- When a terminal's clamp stands raised, a wire can be pushed in underneath it and stay loose. This part closes that space and travels with the clamp.
- The clamp is a steel cage 13.0 mm wide, 15.0 mm high and 8.0 mm long in the wire's direction. Its underside, when it is down, is the datum. An M5 screw enters the middle of its top.
- The cage rises 7 mm.
- The wire mouth is 7.2 mm wide. With the cage down it reaches from 2.0 to 9.2 mm above the datum.
- Room beside the cage: 7.5 mm from its centre plane, over the middle 4.6 mm of its length. Room below it: 0.85 mm.
- At the mouth end a slot through the pocket's floor, 8.4 x 1.2 mm, lets something pass downward. It starts 0.9 mm inside the cage's end.
- Live parts adjoin, so it must insulate and resist flame.
- 1,200,000 a year.

The shutter must follow the cage without a fastener, so it is a clip round the cage with a blade hanging from its mouth end. It is moulded in flame-retardant PA6, which insulates and is elastic enough to clip on.

- **Blade:** it ends 5.0 mm below the cage's underside. With the cage up 7 mm, that edge is 2.0 mm above the datum, level with the bottom of the mouth, so no wire gets under. It is 7.8 mm wide, 0.3 mm more than the mouth on each side, and 0.7 mm thick to run in the 1.2 mm slot.
- **Clip:** 12.96 mm inside on a 13.0 mm cage, a light grip. Its 0.7 mm walls end 7.18 mm from the centre plane, within the 7.5 mm there. At most 4.2 mm long, it passes the 4.6 mm gap.
- **Top:** open for 7.8 mm, so that the screw passes. The two remaining lips hook over the cage's roof.
- **Underside:** 0.7 mm thick, in 0.85 mm of room, it joins clip and blade.

CAD program (FreeCAD, mm):

```python
"""Terminal shutter. Clipped round the cage; its blade closes the mouth behind the rising cage.

Drawn with the cage down. Y points up, and the datum, the cage's underside, lies at Y = 11.8.
X = 0 and Z = 0 are the middle of the cage's width and length; the mouth is toward +Z.
"""

import FreeCAD as App
import Part
from FreeCAD import Vector

PLATE_D = 21
PLATE_T = 1.5
MOUTH, SHUTTER_T, SHUTTER_W = 7.2, 0.7, 4.2
CAGE_T = 2
CAGE_W = 13
CAGE_L = 8
CAGE_TRAVEL = 7
PLATE_FACE = PLATE_D + PLATE_T
CAGE_FLOOR = PLATE_D - MOUTH - CAGE_T / 2
CAGE_ROOF = PLATE_FACE + 0.3 + CAGE_T / 2
CAGE_LAP = CAGE_ROOF + CAGE_T + 0.02


def box(h0, d0, h1, d1, z0, z1):
    return Part.makeBox(h1 - h0, d1 - d0, z1 - z0, Vector(h0, d0, z0))


w, back, top, t = CAGE_W / 2 - 0.02, CAGE_FLOOR - CAGE_T / 2, CAGE_LAP + CAGE_T / 2, SHUTTER_T

clip = box(-w - t, back - t, w + t, top + t, -0.9, SHUTTER_W / 2)
clip = clip.cut(box(-w, back, w, top, -0.9, SHUTTER_W / 2))
clip = clip.cut(box(-3.9, PLATE_D, 3.9, top + 1, -0.9, SHUTTER_W / 2))

part = clip.multiFuse([
    box(-w - t, back - t, w + t, back, -SHUTTER_W / 2, -0.9),
    box(-3.9, back - t, 3.9, back, SHUTTER_W / 2, CAGE_L / 2),
    box(-3.9, back + CAGE_T - CAGE_TRAVEL, 3.9, back, CAGE_L / 2 - t, CAGE_L / 2),
])

result = part.removeSplitter()
Part.show(result)
```
